A 10 mm cable harness has to climb the back of a cooking machine, from under the deck to a beam above head height, protected from fat and cleaning cloths. It comes up through a 22 mm hole in a 9.5 mm base plate and is steadied by a 3 mm lug with a 25.3 mm hole, whose underside is 1,145 mm above the plate; a square post stands with its face 30 mm from the axis. A rubber bush with a 16 mm long neck for a 22 mm bore guards the cable at the upper end. 150 a year.

A plain standing tube protects the cable all round and has nothing to catch fat. I use 25 x 1.5 mm round tube in 304. Its 22 mm bore continues the hole in the plate without a step, takes the bush, and leaves the 10 mm harness loose enough to pull through. The outside passes the lug's hole with 0.3 mm of play for welding.

It is sawn to 1,165 mm. That brings the end 17 mm above the lug, so there is a free rim for the bush and room for a weld below it. With the foot welded to the plate and the top to the lug, the tube can't sway, and the thin wall is enough. It stands 17.5 mm clear of the post, so a cloth can pass between them.

The part in OpenSCAD (millimetres):

```openscad
// Riser. Carries the cable harness from under the deck to the top beam.

$fn = 96;

PLATE_10 = 9.53;
REAR_SILL = PLATE_10;
RISER_D = 25;
RISER_WALL = 1.5;
RISER_TOP = 1175;

eps = 0.01;

module sleeve(bore, d, z0, z1) {
    translate([0, 0, z0])
        difference() {
            cylinder(d = d, h = z1 - z0);
            translate([0, 0, -eps])
                cylinder(d = bore, h = z1 - z0 + 2 * eps);
        }
}

sleeve(RISER_D - 2 * RISER_WALL, RISER_D, 0, RISER_TOP - REAR_SILL);
```
